- Lowest cross member of a forklift's moving mast: joins two steel rails, carries a lift ram and a height sensor.
- Datum: the rails' rear faces (x = 0, forward positive) and the mid-plane (y = 0). The rails cover y = ±232 to ±288.
- Ram: 73 mm foot at x 30.5, y 75. It presses down with 34 kN; an M10 screw holds it from below.
- A 12 mm web, 260 mm high, is welded on top at x -18.5 to -6.5, except from y -225 to 20, and takes the bending between the rails.
- Sensor: base 52 x 92 mm at x 36.5, y -80, with M5 screws 38 mm either side in y.
- With the forks down, a carriage plate comes level with this part. It fills x above 86, and a finger within y ±22 from x 4 forward that widens from x 60 to y -60 at x 86.
- Fixed stays begin at y ±277.
- 200 a year.

The ram stands ahead of the rails' backs while the stiff web stands behind them, so the part is a straight bar with two tongues reaching forward. I cut it from 25 mm S355 plate by laser and weld it to the rails.

The bar is 39.5 mm deep and ends at y ±275, 2 mm short of the fixed stays. The ram's tongue covers y 26 to 130, widens toward the far rail at its root and reaches x 80.5, so the whole 73 mm foot is supported. It clears the carriage's finger by 4 mm and the plate ahead by about 6 mm. The foot's rear edge stands only 0.5 mm ahead of the web, and a fillet weld there would hold the ram off its seat: from y 50 to 100 the web is welded through from behind instead, and the root is ground flush in front before the ram goes on. I ask the web's designer for the bevel that this takes: 45° along that stretch of the lower rear edge, 11 mm deep, which leaves a 1 mm land. Behind the web 21 mm of the bar stays free for the weld. From the web's face to the ram is 37 mm: 34 kN × 37 mm / (104 × 25² / 6) = 116 MPa, a third of the yield strength.

The sensor's shelf covers y -128 to -32 and reaches x 64.5, with two M5 threads 11 mm deep. An 11 mm hole passes the ram's screw.

The model, in build123d:

```python
"""Low tie. x is measured from the truck's datum: the rails' rear faces lie at x = 1629.5 (RAIL_BACK). z = 0 is the underside."""

import math
from functools import cache
from build123d import *

RAIL_X = 1687
RAIL_TRACK = 79
RAIL_FLANGE = 56
RAIL_WALL = 18
RAIL_DEPTH = RAIL_TRACK + 2 * RAIL_WALL
RAIL_BACK = RAIL_X - RAIL_DEPTH / 2
INNER_Y = 288
TIE_T = 25
TIE_X = 1590
TIE_HALF = 275
FREE_RAM_AT = (1660, 75)
ENCODER_AT = ((1552, -60), (1666, -80))
ENCODER_SCREW = 38
PITCH = {3: 0.5, 4: 0.7, 5: 0.8, 6: 1, 8: 1.25, 10: 1.5, 12: 1.75, 16: 2}
CLEAR = {3: 3.4, 4: 4.5, 5: 5.5, 6: 6.6, 8: 9, 10: 11, 12: 13.5, 16: 17.5}
UP = (0, 0, 1)
DOWN = (0, 0, -1)
SIDES = (-1, 1)
CUT = Mode.SUBTRACT


def outline(*corners):
    """A closed outline; a third number rounds that corner."""
    spots, ends = [Vector(c[0], c[1]) for c in corners], []
    for k, c in enumerate(corners):
        here = spots[k]
        back, on = (spots[k - 1] - here).normalized(), (spots[(k + 1) % len(spots)] - here).normalized()
        if len(c) > 2 and c[2]:
            half = math.acos(back.dot(on)) / 2
            leg = c[2] / math.tan(half)
            ends.append((here + back * leg, here + (back + on).normalized() * (c[2] / math.sin(half) - c[2]), here + on * leg))
        else:
            ends.append((here,))
    edges = []
    for this, following in zip(ends, ends[1:] + ends[:1]):
        if len(this) == 3:
            edges.append(Edge.make_three_point_arc(*this))
        if (this[-1] - following[0]).length > 1e-6:
            edges.append(Edge.make_line(this[-1], following[0]))
    face = Face(Wire(edges))
    return face if face.normal_at().Z > 0 else -face


def boss(d, at, along, length, mode=Mode.ADD):
    add(Solid.make_cylinder(d / 2, length, Plane(at, z_dir=along)), mode=mode)


def drilled(d, at, along, depth):
    boss(d, at, along, depth, CUT)


def tapped(d, at, along, depth, pitch=None):
    """A blind thread with its core hole three pitches deeper."""
    pitch = pitch or PITCH[d]
    drilled(d, at, along, depth)
    drilled(round(d - pitch, 1), at, along, depth + 3 * pitch)


def tie_outline(tongue, shelf=()):
    """A cross member behind the rails, with a tongue that reaches forward beside the carriage's finger."""
    edge = INNER_Y - RAIL_FLANGE
    return outline((TIE_X, -TIE_HALF, 10), (RAIL_BACK, -TIE_HALF), *shelf, (RAIL_BACK, 26, 4), (1710, 26, 30), (1710, tongue, 30), (RAIL_BACK, edge - 30, 10), (RAIL_BACK, TIE_HALF), (TIE_X, TIE_HALF, 10))


@cache
def make_low_tie():
    """From y 50 to 100 the web on top is welded from behind only and ground flush in front, where the ram's foot stands 0.5 ahead of it"""
    x, y = ENCODER_AT[1]
    shelf = [(RAIL_BACK, y - 48, 4), (x + 28, y - 48, 10), (x + 28, y + 48, 10), (RAIL_BACK, y + 48, 4)]  # for the encoder
    with BuildPart() as tie:
        extrude(tie_outline(130, shelf), TIE_T)
        drilled(CLEAR[10], (*FREE_RAM_AT, 0), UP, TIE_T)
        for s in SIDES:
            tapped(5, (x, y + s * ENCODER_SCREW, TIE_T), DOWN, 11)
    return tie.part


result = make_low_tie()
```
